A quadcopter's flight boards hang on four M3 screws in a 30.5 mm square. The video transmitter has M2 holes in a 20 mm square and must hang on the same screws, below the boards. Design the piece between them, with the common centre of both squares as datum.

The screws leave 5.5 mm of length below the boards. That has to hold a thin M3 nut above the piece, the piece itself and another such nut below. It goes in from the side of the finished body, through an opening 47 mm long and 11 mm high. The transmitter weighs 30 g and runs warm, and a 10 g stop makes that 3 N. Bare boards sit close by, so it must not conduct. 300 a year.

Two thin nuts take up to 3.6 mm of the screw's 5.5 mm, so the plate has to be thin. I use 1.5 mm phenolic laminate, which does not conduct. The screw's end still stands out of the last nut, so that nut is fully engaged.

The plate is 37 mm square, so it passes through the 47 mm opening flat. It has 3.2 mm holes on the 30.5 mm square and 2.2 mm holes on the 20 mm one. The corners are rounded about the outer holes and leave 1.65 mm of laminate.

A 14 mm window in the middle lets air reach the transmitter. Beside it 23 mm of width remains. 3 N shared by two sides, 5.25 mm from the screws, gives under 1 MPa. It is a plain profile, so I rout it.

CAD program (build123d, mm):

```python
"""Transmitter adapter. Carries the video transmitter under the stack."""

from build123d import *

M3_CLEAR = 3.2
M2_CLEAR = 2.2
STACK_PITCH = 30.5  # standard flight stack, on M3 posts
SMALL_STACK_PITCH = 20  # standard transmitter pattern, M2
ADAPTER_W, ADAPTER_T, ADAPTER_WINDOW = 37, 1.5, 14
QUADRANTS = [(1, 1), (-1, 1), (-1, -1), (1, -1)]


def four(x, y):
    return [(sx * x, sy * y) for sx, sy in QUADRANTS]


STACK_SCREWS = four(STACK_PITCH / 2, STACK_PITCH / 2)

with BuildPart() as plate:
    with BuildSketch():
        RectangleRounded(ADAPTER_W, ADAPTER_W, (ADAPTER_W - STACK_PITCH) / 2)
        RectangleRounded(ADAPTER_WINDOW, ADAPTER_WINDOW, 3, mode=Mode.SUBTRACT)
    extrude(amount=ADAPTER_T)
    with Locations(STACK_SCREWS):
        Hole(M3_CLEAR / 2)
    with Locations(four(SMALL_STACK_PITCH / 2, SMALL_STACK_PITCH / 2)):
        Hole(M2_CLEAR / 2)

result = plate.part
```
